Inside our breaker, a yoke links the moulded handle to the main springs. Origin is its pivot; y points to the grip, x to the line end, with the handle upright. It swings 18° each way.

It turns on two fixed studs, 5 mm thick and 2.1 mm long, which stand out from a frame 28.5 mm wide. It is fitted from the front, over that frame. Two springs hook on at x = 7.7, y = 31, 7.95 mm to each side of the middle. Their wire is 1.65 mm, and each pulls toward the pivot with up to about 136 N. The handle's hub has a recess from x = -6.05 to 8.85 with its floor at y = 30. A 4 mm pin with one 3 mm end crosses the yoke at (-8.2, 21.5). It stops the swing while a hand presses with 100 N, 49 mm from the pivot.

The case leaves 32.3 mm of width and a radius of 31.6 mm. Make 50,000 a year.

Since the springs always pull the yoke toward its pivot, it needs no closed bearings. Each flank ends in an open fork that drops over its stud, and the springs keep it there. The flanks are 28.8 mm apart, 0.15 mm clear of the frame at each side.

The yoke is folded from 1.5 mm sheet in a progressive die and zinc plated. The springs bend its web, which is weakest beside the hooks' slots, where 14.8 - 4.2 = 10.6 mm of width remains: 136 N x 7.2 mm / (10.6 x 1.5² / 6 mm³) = 246 MPa. Soft sheet could yield at that, so the steel is S355.

The slots are 1.9 mm wide and keep the 1.65 mm hooks from sliding sideways. The web fits the hub's recess with 0.05 mm at each edge, so the handle has little play.

An ear on each flank carries the stop pin, which takes 100 N x 49 / 23 = 213 N. Its holes are 4.1 and 3.1 mm, so that its shoulder keeps the flanks apart when it is riveted.

The part in build123d (millimetres):

```python
"""Handle yoke."""

from build123d import *

SHEET = 1.5
PIN_D = 4
TAIL_D = 3
PIN_PLAY = 0.1
STUD_D = 5
YOKE_HALF = 14.4
YOKE_TOP = 30
YOKE_X = (-6, 8.8)
HOOK = (7.7, 31)
RESET_PIN = (-8.2, 21.5)
HOOK_GROOVE_W = 1.9
MAIN_SPRING_Z = 7.95


def outline(corners, radius=0.8, mode=Mode.ADD):
    """Sketch a polygon with round corners; a third number is that corner's own radius."""
    with BuildSketch(mode=Mode.PRIVATE) as shape:
        Polygon(*[c[:2] for c in corners], align=None)
        for x, y, *own in corners:
            if r := own[0] if own else radius:
                fillet(shape.vertices().sort_by_distance((x, y, 0))[0], r)
    face = shape.face()
    add(face if face.normal_at().Z > 0 else -face, mode=mode)


def bore(points, d, z0, z1, mode=Mode.SUBTRACT):
    with Locations(*[(x, y, (z0 + z1) / 2) for x, y in points]):
        Cylinder(d / 2, abs(z1 - z0), mode=mode)


def web(origin, rise, along, length, half, r):
    """Extrude the web of a sheet channel with its two bends; the flanks rise from it, half from the middle."""
    with BuildSketch(Plane(origin, rise, along), mode=Mode.PRIVATE) as section:
        with Locations((10, 0)):
            RectangleRounded(20, 2 * (half + SHEET), r + SHEET)
            RectangleRounded(20 - 2 * SHEET, 2 * half, r, mode=Mode.SUBTRACT)
        Rectangle(2 * (r + SHEET), 2 * (half + SHEET), mode=Mode.INTERSECT)
    extrude(section.sketch, length, dir=along)


def pin_holes(points, d, half):
    """Holes for shouldered pins through a channel: the shank passes one flank, the thinner tail the other."""
    bore(points, d + PIN_PLAY, half, half + SHEET)
    bore(points, d * TAIL_D / PIN_D + PIN_PLAY, -half, -half - SHEET)


(rear, front), root, ear = YOKE_X, YOKE_TOP - 2 * SHEET, RESET_PIN[0] - 4.3
with BuildPart() as yoke:
    with BuildSketch(Plane.XY.offset(YOKE_HALF)):
        outline([(rear, -4), (-rear, -4), (front, root - 3, 4), (front, root, 0), (rear, root, 0), (ear, root - 0.6, 4), (ear, 18, 3), (rear, 8, 4)])
        with Locations((0, -3.05)):  # fork on the stud
            SlotCenterToCenter(6, STUD_D + PIN_PLAY, rotation=90, mode=Mode.SUBTRACT)
    extrude(amount=SHEET)
    mirror(about=Plane.XY)
    web((rear, YOKE_TOP, 0), (0, -1, 0), (1, 0, 0), front - rear, YOKE_HALF, SHEET)
    pin_holes([RESET_PIN], PIN_D, YOKE_HALF)
    with BuildSketch(Plane.XZ.offset(-YOKE_TOP)):  # slots that keep the springs' hooks in their planes
        with Locations(*[(HOOK[0] - 3.3, side * MAIN_SPRING_Z) for side in (-1, 1)]):
            SlotOverall(4.2, HOOK_GROOVE_W)
    extrude(amount=SHEET, mode=Mode.SUBTRACT)

result = yoke.part
```
